Design the lower housing of a motor controller that rides on a drone's 52 mm carbon arm tube. Origin: tube axis, mid-housing; x toward the motor, z up; mm.

- Clamp half below: top at z -0.5, 3.5 mm tapping screws at (±55, ±31).
- Lid: 164 x 72 rim, R8, seam at z 46, 2.9 mm tapping screws at (±74, ±28), 1 mm gasket squeezed to 0.8.
- Board: 134 x 64, underside at z 52, 2.9 mm screws at (61, ±25). Its five live M5 terminals, 10 tall on 1.5 lugs, stand at (-27, ±12.5), (-8, 0), (15, 0) and (38, 0).
- Supply wires rise from a 28 x 26 tube slot at x -56, through a 38 x 36 rubber seal, 2 thick, that is glued to the housing's floor. Motor leads leave the +x end through a 22 hole centred on the seam, in a rubber sleeve that fills it.
- Four 2.9 mm tapping screws enter the sides at x ±55, z 23.

It carries 0.7 kg, 52 V and 132 A, in spray and vibration. 80,000 a year.

Five live terminals have to stand on this part, so it should insulate. Glass-filled nylon does, and moulding gives posts, walls and screw pilots in one shot.

The tray has 2.5 mm walls and a floor at z 30.5, above the tube. Below it a skirt reaches down to z 0.5, and its two 3 mm end walls are cut to the tube's curve, so the housing bears at two places about 150 mm apart. The 1 mm gap to the lower clamp half lets the screws pull tight.

Five 12 mm posts end at z 40.5, which leaves room for lug and terminal under the board. Each has a 6.1 mm hole for a hot-pressed M5 insert, because nylon threads would creep under a current joint. Two more posts take the board's screws, and two small rests support its far end.

The lid's screw bosses stand 0.8 mm above the rim and so set the gasket's squeeze. The side pilots are drilled afterwards, across the draw.

The part in build123d (millimetres):

```python
"""ESC saddle."""

import math
from collections import namedtuple
from functools import cache
from build123d import *

WELL_R = 1.5  # inside corners of mouldings, half their wall
TUBE_D = 52
ESC_L = 164
ESC_W = 72
ESC_SEAM = 46
PHASE_PORT = 22
ESC_LID_SCREWS = [(x, y) for x in (-74, 74) for y in (-28, 28)]
ESC_STRAP_SCREWS = [(x, y) for x in (-55, 55) for y in (-31, 31)]
ESC_BOARD_SCREWS = [(61, y) for y in (-25, 25)]
ESC_BOARD_Z = 52
ESC_FLOOR = 30.5
TERMINAL_H = 10
SUPPLY_PADS = [(-27, 12.5), (-27, -12.5)]
PHASE_PADS = [(x, 0) for x in (-8, 15, 38)]
ESC_SLOT_X = -56
ESC_SLOT = (28, 26)
GASKET_GAP = 0.8
INSERT_HOLE = 6.1
LUG_T = 1.5
CUT = Mode.SUBTRACT
PITCH = {3: 0.5, 4: 0.7, 5: 0.8, 6: 1, 8: 1.25, 10: 1.5, 12: 1.75, 16: 2}  # ISO metric
Drilling = namedtuple("Drilling", "at along d depth kind", defaults=[""])  # kind: plain, "ream", "tap" (blind) or "tap through"


def rect(width, height, radius=0, at=((0, 0),)):
    with BuildSketch() as flat:
        with Locations(*at):
            RectangleRounded(width, height, radius) if radius else Rectangle(width, height)
    return flat.sketch


def disc(diameter, at=((0, 0),)):
    with BuildSketch() as flat:
        with Locations(*at):
            Circle(diameter / 2)
    return flat.sketch


def pad(sketch, start, end, draft=0, on=Plane.XY, mode=Mode.ADD):
    """Extrudes a sketch between two heights over a plane; draft narrows it on the way."""
    with BuildPart() as prism:
        extrude(sketch, amount=abs(end - start), taper=draft)
    solid = prism.part if end > start else prism.part.mirror(Plane.XY)
    add(on.location * Pos(0, 0, start) * solid, mode=mode)


def pocket(sketch, start, end, draft=0, on=Plane.XY):
    pad(sketch, start, end, draft, on, CUT)


def well(sketch, start, end, draft, on=Plane.XY):
    """A moulded pocket whose walls blend into its floor."""
    with BuildPart() as core:
        pad(sketch, start, end, draft)
        fillet(core.edges().group_by(Axis.Z)[-1 if end > start else 0], WELL_R)
    add(on.location * core.part, mode=CUT)


def drill(holes):
    """Plain, reamed and tapped holes; a blind thread has its core hole below it."""
    for hole in holes:
        on = Plane(hole.at, z_dir=hole.along)
        pocket(disc(hole.d), -1, hole.depth, on=on)
        if hole.kind == "tap":
            pocket(disc(hole.d - PITCH[hole.d]), 0, hole.depth + 2 * PITCH[hole.d], on=on)


def cradle():
    pocket(disc(TUBE_D), -100, 100, on=Plane.YZ)


def phase_port():
    pocket(disc(PHASE_PORT, [(0, ESC_SEAM)]), ESC_L / 2 - 6, ESC_L, on=Plane.YZ)


TERMINALS, POST_TOP = SUPPLY_PADS + PHASE_PADS, ESC_BOARD_Z - TERMINAL_H - LUG_T
ESC_RIM = ESC_SEAM - GASKET_GAP
SADDLE_HOLES = [Drilling((x, y + math.copysign(4.45, y), 23), (0, -math.copysign(1, y), 0), 2.4, 9) for x, y in ESC_STRAP_SCREWS]


@cache
def saddle_moulding():
    """The ring lugs lie on its five posts, and the board is screwed down on them. The lid's screw bosses stand proud of the rim and set the gasket's squeeze."""
    with BuildPart() as saddle:
        pad(rect(ESC_L, ESC_W, 8), ESC_RIM, 28, 1.5)
        pad(rect(150, 60, 3), 28, 0.5, 1)
        fillet(saddle.faces().filter_by(Axis.Z).sort_by(Axis.Z)[1].inner_wires()[0].edges(), WELL_R)
        well(rect(144, 54.2, 2.5), 0.5, 28, 1)
        pad(rect(2.4, 6, 0, [(x, y) for x in range(-42, 43, 12) for y in (-32, 32)]), 28, 8, 1)
        pad(disc(9, ESC_STRAP_SCREWS), 28, 0.5, 0.6)
        well(rect(ESC_L - 5, ESC_W - 5, 5.5), ESC_RIM, ESC_FLOOR, 1.5)
        pad(disc(8.4, ESC_LID_SCREWS), 30, ESC_RIM, 1)
        pad(disc(6, ESC_LID_SCREWS), ESC_RIM, ESC_SEAM, 1)
        pad(disc(12, TERMINALS), 30, POST_TOP, 1)
        pad(disc(7.6, ESC_BOARD_SCREWS), 30, ESC_BOARD_Z, 1)
        pad(rect(6, 2.4, 1, [(-x, y) for x, y in ESC_BOARD_SCREWS]), 30, ESC_BOARD_Z, 0.6)  # rests under the board's far end
        pocket(disc(INSERT_HOLE, TERMINALS), POST_TOP, ESC_FLOOR, 0.55)
        pocket(disc(2.4, ESC_BOARD_SCREWS), ESC_BOARD_Z, ESC_FLOOR, 0.6)
        pocket(disc(2.4, ESC_LID_SCREWS), ESC_SEAM, ESC_FLOOR, 0.6)
        pocket(disc(2.9, ESC_STRAP_SCREWS), 0.5, 27, 0.6)
        pocket(rect(*ESC_SLOT, 8, [(ESC_SLOT_X, 0)]), ESC_FLOOR, 27, 2)
        cradle()
        phase_port()
    return saddle.part


with BuildPart() as saddle:
    add(saddle_moulding())
    drill(SADDLE_HOLES)

result = saddle.part
```
